What a floor scrubber sucks up includes screws, labels and bits of glass. These must be caught where a cleaner can lift them out of the recovery tank by hand.

- Datum: the level seat round the opening in the tank's roof, at the basket's centre. The opening in the 6 mm roof is cut to suit the basket. Ahead of the basket it runs on as a hand hole, 170 mm wide, to 140 mm from the centre.
- The seat is sunk 20 mm. Its edges stand 123 mm to each side of the centre and 53 mm astern.
- The inlet pipe, 27 mm in bore, points inward from the right; its axis is 35 mm below the seat, and it ends 113 mm from the centre.
- The lid's underside is 25 mm above the seat. The tank reports full when the water stands 52 mm below the seat.
- The basket must fit only one way round, so that it always faces the pipe.
- Pieces wider than about 6 mm stay in; 13.5 L/s of air and the water pass.
- Detergent; rinsed daily.
- 300 a year.

I make it a deep tray that hangs by its rim, injection moulded in PP, which takes detergent and knocks. The tray is 92 x 220 mm and 95 mm high, with 2.4 mm walls and 1.5 degrees of draft, so it leaves both the mould and the tank easily. A 3 mm rim stands out 11 mm at each end and rests on the seat.

Three corners have a radius of 12 mm and one has 45 mm. An opening cut to the same outline takes the basket one way round only.

A 44 mm hole faces the pipe, wide enough for the jet to spread. It is drilled after moulding, which saves a sliding core in the tool. Below it, 33 mm of depth remain for debris. As drawn, the hole misses a need: its lower edge is 35 + 22 = 57 mm below the seat, so in a full tank it lies 5 mm under water, and a floating label can drift out beneath the pipe. The hole must move up 6 mm. Its edge then stands 1 mm above the water and still 2.5 mm below the pipe's bore; whether waves carry anything over it is to be tried with a full tank.

The floor has 28 slots of 30 x 5 mm. Together they open 4,200 mm², seven times the pipe's 573 mm², so the basket can be largely covered before it chokes the flow. In a nearly full tank the slots lie under water, by 38 mm at the last, and pass no air. It then leaves over the front wall, 22 mm under the lid, and down the hand hole: 170 x 22 = 3,740 mm², still six times the pipe's. At 3.6 m/s it may lift a light label over the wall; this is to be tried with a full tank.

The model, in build123d:

```python
"""Debris basket. Hangs in its bay of the tank's mouth, with its hole before the inlet.."""

from functools import cache
from build123d import *

DOWN = (Align.CENTER, Align.CENTER, Align.MAX)
CUT = Mode.SUBTRACT
FIT_WALL, DRAFT = 2.4, 1.5  # of the moulded fittings
DIRTY_TOP = 940
MOUTH_DEEP = 20
INLET_AT = (460, 885)
BASKET = (92, 220, 95)
BASKET_R = 12
BASKET_KEY_R = 45
BASKET_RIM = (64, 242, 3)
BASKET_HOLE = 44


def seat(point, outward):
    """A place at this point, whose z points outward."""
    return Plane(point, z_dir=outward).location


def lifted(places, by):
    return [place * Pos(0, 0, by) for place in places]


BASKET_PLACE = Pos(INLET_AT[0], 0, DIRTY_TOP - MOUTH_DEEP)


def outline(plane, corners):
    """A polygon on a plane; a corner with a third number is rounded to that radius."""
    with BuildSketch() as sketch:
        points = [c[:2] for c in corners]
        area = sum(a[0] * b[1] - a[1] * b[0] for a, b in zip(points, points[1:] + points[:1]))
        Polygon(*(points if area > 0 else points[::-1]), align=None)
        for x, y, *radius in corners:
            if radius and radius[0]:
                fillet(sketch.vertices().sort_by_distance((x, y, 0))[0], radius[0])
    return plane * sketch.sketch


def panel(place, width, height, radius):
    """A rounded rectangle at a place."""
    with BuildSketch() as sketch:
        RectangleRounded(width, height, radius)
    return place * sketch.sketch


def drafted(plane, corners, start, end, angle):
    """A pad with this outline on the plane, from start to end along its normal, narrowing that way."""
    with BuildPart() as pad:
        extrude(outline(plane.offset(start), corners), end - start, dir=plane.z_dir)
        draft([f for f in pad.faces() if abs(f.normal_at().dot(plane.z_dir)) < 0.5], plane, angle)
    return pad.part


def grown(size, by):
    return [v + 2 * by for v in size[:2]]


def drill(places, diameter, depth=12, start=1):
    """Holes under the places, begun a little outside."""
    with Locations(*lifted(places, start)):
        Cylinder(diameter / 2, depth + start, align=DOWN, mode=CUT)


def basket_plan(by):
    """The basket's corners, so far outside its top; the wide one lies astern on the left."""
    x, y = (v / 2 for v in grown(BASKET, by))
    return [(-x, -y, BASKET_R + by), (x, -y, BASKET_KEY_R + by), (x, y, BASKET_R + by), (-x, y, BASKET_R + by)]


def basket_form(inset):
    return drafted(Plane.XY.offset(BASKET_RIM[2]), basket_plan(-inset), inset - BASKET[2], 0, -DRAFT)


@cache
def debris_basket_blank():
    with BuildPart() as basket:
        extrude(panel(Pos(), *BASKET_RIM[:2], 8), BASKET_RIM[2])
        add(basket_form(0))
        add(basket_form(FIT_WALL), mode=CUT)
        with Locations((0, 0, BASKET_RIM[2] - BASKET[2])):
            with GridLocations(40, 12, 2, 14):
                Box(30, 5, 10, mode=CUT)
    return basket.part


BASKET_INLET = seat((0, BASKET[1] / 2, INLET_AT[1] - BASKET_PLACE.position.Z), (0, 1, 0))

with BuildPart() as basket:
    add(debris_basket_blank())
    drill([BASKET_INLET], BASKET_HOLE)

result = basket.part
```
